A ball screw drives a scissor lift, and its thrust has to get from the screw into a roller thrust bearing. Design the part between them. 800 a year.

Datum: the front face of the bearing block. The block's bore is 42 mm across and 14 mm deep. The bearing, 25 × 42 × 11 mm, lies at its bottom, so its rotating washer faces forward at a depth of 3 mm. The screw passes through with a 20 mm journal; 15.3 mm in front of the block, the journal steps up to the 25 mm thread. Behind the thrust bearing, a taper roller bearing 32004 and a lock nut keep the screw from being drawn forward.

At the lift's lowest point the ball nut's flange, bored 25.4 mm, stops 0.2 mm short of that step. If the lift overruns, the flange must meet a firm stop here, so that the screw alone takes the force and the linkage none.

Thrust is 23 kN in normal use and 40 kN at the motor's limit. Keep floor dust out of the bearing.

The tightest spot is the screw's shoulder: a ring from 20 to 25 mm diameter, about 175 mm². At 40 kN it presses on the collar with 228 MPa. Mild steel would be near its yield, so the collar is turned from quenched and tempered 42CrMo4 bar.

Its front face lies in the plane of the shoulder and is widened to 36 mm. The inner part takes the screw's thrust; the outer part is the stop that the nut's flange meets after 0.2 mm. An overrun then spares the linkage, but the screw isn't alone: the flange pushes the collar away from the shoulder and onto the thrust bearing, and the force returns to the screw through the block, the taper bearing and the lock nut. At 40 kN the taper bearing's static load is 0.9 × 40 = 36 kN, against a rating of about 27 kN, so its races could dent. The designer of the lift's drive is therefore asked to limit the motor's torque toward this stop to 10 kN of thrust, which leaves 9 kN on that bearing. The limit doesn't hold back a rotor that is already turning, so the drive is also asked to run the last millimetre before the stop at a tenth of its full speed, where the rotor has a hundredth of its energy. The load's weight helps the lift down. Only to park must the motor pull this way by itself, when the closing scissors draw the fork's base, about 30 kg, up off the floor. With the arms spanning 348 mm at a rise of 125 mm, that takes 30 × 9.81 × 348 / 125 = 820 N, so 10 kN is ample.

Behind it, a 41 mm rim enters the block's 42 mm bore and presses on the washer at 3 mm depth. The 0.5 mm gap round the rim shields the rollers without a rubbing seal. A spigot of 24.96 mm, 7 mm long, centres the washer. The bore is 20.04 mm, so the collar slides onto the journal.

The part in OpenSCAD (millimetres):

```openscad
/* Thrust collar. Hands the screw's thrust to the axial bearing, and shields it. Its nose is the lift's lower hard stop: the nut's flange meets it, so an overrun spares the linkage.
The lift's drive is to limit its thrust toward this stop to 10 kN, which the taper bearing behind can bear.
z = 0 lies 1 in front of the bearing block's front face, and z points into the block. */

$fn = 96;

FORK_LOW = 95;
FLOAT = 8;
ARM_L = 370;
FIXED_PIN_Y = -510;
PIN_Z = 38;
PIN_DROP = 22;
RISE_LOW = FORK_LOW + FLOAT - PIN_DROP - PIN_Z;
SPAN_LOW = sqrt(pow(ARM_L, 2) - pow(RISE_LOW, 2));
NUT_BLOCK_AT = 384;
NUT_BLOCK_L = 44;
SCREW_Y = 290;
NUT_FLANGE = 12;
OVERRUN = 0.2;
NUT_SEAT = FIXED_PIN_Y + NUT_BLOCK_AT + NUT_BLOCK_L / 2;
SCREW_BACK = round(10 * (NUT_SEAT + NUT_FLANGE - SCREW_Y + SPAN_LOW + OVERRUN)) / 10;  // end of the ball thread
THRUST_D = 42;
THRUST_BORE = 20;
THRUST_T = 15;
AXIAL_BEARING = [25, 11];

seat = THRUST_T - AXIAL_BEARING[1];
bore = THRUST_BORE / 2 + 0.02;
spigot = AXIAL_BEARING[0] / 2 - 0.02;
rim = THRUST_D / 2 - 0.5;

module collar() {
    rotate_extrude()
        polygon([
            [bore, SCREW_BACK],
            [17.5, SCREW_BACK],
            [18, SCREW_BACK + 0.5],
            [18, 0],
            [rim, 0],
            [rim, seat],
            [spigot, seat],
            [spigot, seat + 6.5],
            [spigot - 0.5, seat + 7],
            [bore, seat + 7]
        ]);
}

collar();
```
